In a motor's spring-applied brake, this part is pushed 0.25 mm onto a friction ring (46 to 62 mm across) by six 85 N springs, and pulled back by a ring magnet whose poles span diameters 22.5 to 39 and 58 to 80 mm, with about 1 mWb passing between them. Measured from the shaft's axis, the springs press at radius 34.5 mm, at 0 degrees and every 60; three fixed posts of 7 mm at radius 35.2 mm, at 90, 210 and 330 degrees, must stop it turning under 4.9 N m with less than 0.2 degrees of rock. M4 screws with 7 mm heads go in past it on the same radius at 30, 150 and 270 degrees, a 19.5 mm shaft runs through it, the drum around it is 102 mm inside, and 3,000 are needed a year.

The piece has to carry flux, so it is mild steel, and it covers both poles: 22.5 mm bore, 80 mm outside. Thickness follows from the flux where it leaves the inner pole: 1 mWb / (π × 39 × 4.8 mm) = 1.7 T, about as much as this steel takes well. Hence 4.8 mm.

A flat blank is cut by laser and its faces are ground. The three notches for the posts are then milled to 7.1 mm, because 0.1 mm of play at 35.2 mm is already 0.16 degrees. Their floors stay 0.35 mm off the posts, so only the flanks bear, with 4.9 N m / (3 × 35.2 mm) = 46 N on each.

Three more notches, 8 mm wide, let the screw heads past, so the brake can be mounted fully assembled. All six lie between the springs, which press on whole metal.

The part in FreeCAD (millimetres):

```python
"""Brake armature. It covers both poles of the magnet, and rides on the three fixed posts, here called spacers."""

import FreeCAD as App
import Part
from FreeCAD import Vector

BRAKE_D = 80
BRAKE_BORE = 22.5
BRAKE_RING_R, BRAKE_SCREW_ANGLES, SPACER_ANGLES = 35.2, (30, 150, 270), (90, 210, 330)
SCREW_NOTCH = 8  # lets the screws' heads past, so that the brake goes on and comes off as a whole
SPACER_D = 7
ARMATURE_T = 4.8
NOTCH_PLAY = 0.1


def ring(bore, outside, length):
    return Part.makeCylinder(outside / 2, length).cut(Part.makeCylinder(bore / 2, length))


def rim_notches(angles, width, depth, deeper=0):
    """Round-bottomed notches, open past the rim."""
    r, w = BRAKE_RING_R - deeper, width / 2
    a, b, c, d = Vector(r + 10, -w, 0), Vector(r, -w, 0), Vector(r, w, 0), Vector(r + 10, w, 0)
    outline = Part.Wire([
        Part.LineSegment(a, b).toShape(),
        Part.Arc(b, Vector(r - w, 0, 0), c).toShape(),
        Part.LineSegment(c, d).toShape(),
        Part.LineSegment(d, a).toShape(),
    ])
    notch = Part.Face(outline).extrude(Vector(0, 0, depth))
    return [notch.rotated(Vector(0, 0, 0), Vector(0, 0, 1), angle) for angle in angles]


NOTCH_ROOM = 0.3  # only the notches' flanks bear
notch = SPACER_D + NOTCH_PLAY

armature = ring(BRAKE_BORE, BRAKE_D, ARMATURE_T)
armature.rotate(Vector(0, 0, 0), Vector(0, 0, 1), SPACER_ANGLES[0])  # puts the rim's seam in a notch
for tool in rim_notches(SPACER_ANGLES, notch, ARMATURE_T, NOTCH_ROOM):
    armature = armature.cut(tool)
for tool in rim_notches(BRAKE_SCREW_ANGLES, SCREW_NOTCH, ARMATURE_T):
    armature = armature.cut(tool)

result = armature.removeSplitter()
Part.show(result)
```
